Clean air leaves a robot vacuum's dust bin downward and enters the fan from below. A piece is needed to join the two along the robot's floor pan. Datum: x from the centreline (left positive), y from the drive axle (rear positive), z from the floor.

- Floor pan: flat and closed, top face at z = 13.
- Bin outlet: 38 × 7 mm, centred at (45.2, 54.5), facing down at z = 26.5.
- Fan eye: 30 mm, centred at (45.2, 107.8), facing down at z = 26.5. Its seal is a foam ring of 42 mm outside diameter.
- Both foam seals are squeezed to 2.7 mm; the bin's is 4 mm wide all round.
- Bosses for 2.9 mm screws, tops at z = 20.8: (18.7, 84) and (71.7, 69).
- The bin is lifted out often, the fan hardly ever.
- 1 kPa suction, no leaks; 200,000 a year.

Less the seals, 10.8 mm of height remains. A closed tube would spend some of that on a floor, and its core could not be drawn simply. I use the pan as the floor instead: the duct is an open channel, moulded in PC-ABS, with a bead of sealant round its foot.

With a 2 mm roof the air has 8.8 mm of height and about 40 mm of width. That is 350 mm², more than the 266 mm² of the bin outlet. Below the fan eye the air enters through a ring of π × 30 × 8.8 = 830 mm², more than the eye's own 707 mm².

The roof is flat at z = 23.8, so both seals lie on one face. The body is 44 mm wide, which carries the 42 mm ring, and it ends in a half round under the fan. The bin's seal is 38 + 2 × 4 = 46 mm wide, and the draft leaves 43.6 mm of roof, so this seal overhangs by 1.2 mm at each side and by 0.7 mm in front. The 2.8 mm and 3.3 mm of foam that are still squeezed there close the joint.

Two ears, 2.5 mm thick, reach out to the bosses at different places along the sides. The screws hold the duct down while the sealant sets and when the bin is lifted out, should the foam cling to it.

In a plain two-part mould, the steel under the ears draws downward. The side walls lean out toward the foot, by 7.8 × tan 1° = 0.14 mm below the ears, and would lock it. So the wall under each ear is thickened on the outside and leans 1° the other way: by nothing at the foot and by 0.27 mm at the ear. The thickened part is as wide as the ear at its top, 7.2 mm, and widens to 7.2 + 2 × 7.8 × tan 3° = 8.0 mm at the foot. The halves of the mould thus shut on each other at 3° and don't rub.

CAD program (build123d, mm):

```python
"""Suction duct. A channel that the floor pan closes; a bead of sealant runs round its foot."""

import math
from build123d import *

def step(start, length, angle):
    """The point that lies at this distance and angle from another."""
    return start[0] + length * math.cos(math.radians(angle)), start[1] + length * math.sin(math.radians(angle))


def heading(a, b):
    return math.degrees(math.atan2(b[1] - a[1], b[0] - a[0]))


SKIN = 3
DRAFT = 1
SHUT_DRAFT = 3  # on edges along which the halves of the mould shut on each other
COVE = 1
BIG_CLEAR = 3.3
REAR_FLOOR = 10
SEAL_GAP = 2.7
BIN_WALL = 2
OUTLET = (38, (51, 58))
EXHAUST_TURN, FAN_OFFSET = -10, (25.8, 114)
FAN_AT = step(step((0, 0), FAN_OFFSET[0], EXHAUST_TURN), FAN_OFFSET[1], 90 + EXHAUST_TURN)
FAN_Z = 26.5
FAN_EYE = 30
DUCT_R, DUCT_FRONT, DUCT_TOP, DUCT_SEAT = 22, 47.5, FAN_Z - SEAL_GAP, 20.8
DUCT_SCREWS = [(FAN_AT[0] - DUCT_R - 4.5, 84), (FAN_AT[0] + DUCT_R + 4.5, 69)]


def outline(points, radius=0):
    """A sketch through corners (x, y), or (x, y, corner radius)."""
    with BuildSketch() as sketch:
        Polygon(*[p[:2] for p in points], align=None)
        for p in points:
            if r := p[2] if len(p) > 2 else radius:
                fillet(sketch.vertices().sort_by_distance((*p[:2], 0))[0], r)
    return sketch.sketch


def rect(x0, x1, y0, y1, radius=0):
    with BuildSketch() as sketch:
        with Locations(((x0 + x1) / 2, (y0 + y1) / 2)):
            size = abs(x1 - x0), abs(y1 - y0)
            RectangleRounded(*size, radius) if radius else Rectangle(*size)
    return sketch.sketch


def disc(at, radius):
    with BuildSketch() as sketch:
        with Locations(tuple(at[:2])):
            Circle(radius)
    return sketch.sketch


def link(a, ra, b, rb):
    """Two circles and the straight flanks between them."""
    way, lean = heading(a, b), math.degrees(math.acos((ra - rb) / math.dist(a, b)))
    with BuildSketch() as sketch:
        with BuildLine():
            one = ThreePointArc(step(a, ra, way + lean), step(a, ra, way + 180), step(a, ra, way - lean))
            two = ThreePointArc(step(b, rb, way - lean), step(b, rb, way), step(b, rb, way + lean))
            Line(one @ 1, two @ 0)
            Line(two @ 1, one @ 0)
        make_face()
    return sketch.sketch


def prism(sketch, z0, z1, slope=DRAFT):
    """The sketch, laid at z0 and extruded to z1; its sides lean in by the slope on the way."""
    start = Plane((0, 0, z0), z_dir=(0, 0, 1 if z1 > z0 else -1))
    with BuildPart() as part:
        extrude(Pos(0, 0, z0) * sketch, abs(z1 - z0), dir=start.z_dir)
        if slope:
            draft([f for f in part.faces() if abs(f.normal_at().Z) < 0.01], start, slope)
    return part.part


def peg(at, d, z0, z1, slope=0):
    """A round of this diameter at z0, which narrows by the slope toward z1."""
    start, length = Plane((*at[:2], z0), z_dir=(0, 0, 1 if z1 > z0 else -1)), abs(z1 - z0)
    if slope:
        return Solid.make_cone(d / 2, d / 2 - length * math.tan(math.radians(slope)), length, start)
    return Solid.make_cylinder(d / 2, length, start)


def holes(points, d, z0, z1):
    return [peg(p, d, z0, z1) for p in points]


def join(*features):
    add(list(features))


def cut(*features):
    add(list(features), mode=Mode.SUBTRACT)


def coved(pocket, radius, way=1):
    """A pocket that opens upward (1) or downward (-1), with a fillet round its floor."""
    with BuildPart() as rounded:
        add(pocket)
        fillet(rounded.faces().sort_by(Axis.Z)[0 if way > 0 else -1].edges(), radius)
    return rounded.part


def outlet_plan(more=0):
    wide, (front, rear) = OUTLET
    return rect(FAN_AT[0] - wide / 2 - more, FAN_AT[0] + wide / 2 + more, front - more, rear + more, 1.5 + more)


def duct_body(wall=0):
    x, y = FAN_AT
    plan = outline([(x - DUCT_R + wall, DUCT_FRONT + wall, 3), (x + DUCT_R - wall, DUCT_FRONT + wall, 3), (x + DUCT_R - wall, y), (x - DUCT_R + wall, y)]) + disc(FAN_AT, DUCT_R - wall)
    return prism(plan, REAR_FLOOR + SKIN, DUCT_TOP - wall)


def duct_ear(at):
    return link(at, 3.6, step(at, 5, 0 if at[0] < FAN_AT[0] else 180), 3.6)


def ear_wall(at):
    """The side wall under an ear leans out toward the ear, so that the steel there draws down."""
    x, foot = FAN_AT[0], REAR_FLOOR + SKIN
    with BuildPart() as wall:
        join(prism(rect(x - DUCT_R, x + DUCT_R, DUCT_FRONT, FAN_AT[1]), foot, DUCT_SEAT, -DRAFT))
        add(prism(rect(at[0], x, at[1] - 3.6, at[1] + 3.6), DUCT_SEAT, foot, -SHUT_DRAFT), mode=Mode.INTERSECT)
    return wall.part


with BuildPart() as duct:
    join(duct_body(), *[prism(duct_ear(p), DUCT_SEAT, DUCT_TOP - 0.5, 0) for p in DUCT_SCREWS], *[ear_wall(p) for p in DUCT_SCREWS])
    cut(coved(duct_body(BIN_WALL), COVE, -1))
    cut(prism(outlet_plan(), DUCT_SEAT - COVE, DUCT_TOP, 0), peg(FAN_AT, FAN_EYE, DUCT_SEAT, DUCT_TOP), *holes(DUCT_SCREWS, BIG_CLEAR, DUCT_SEAT, DUCT_TOP))

result = duct.part
```
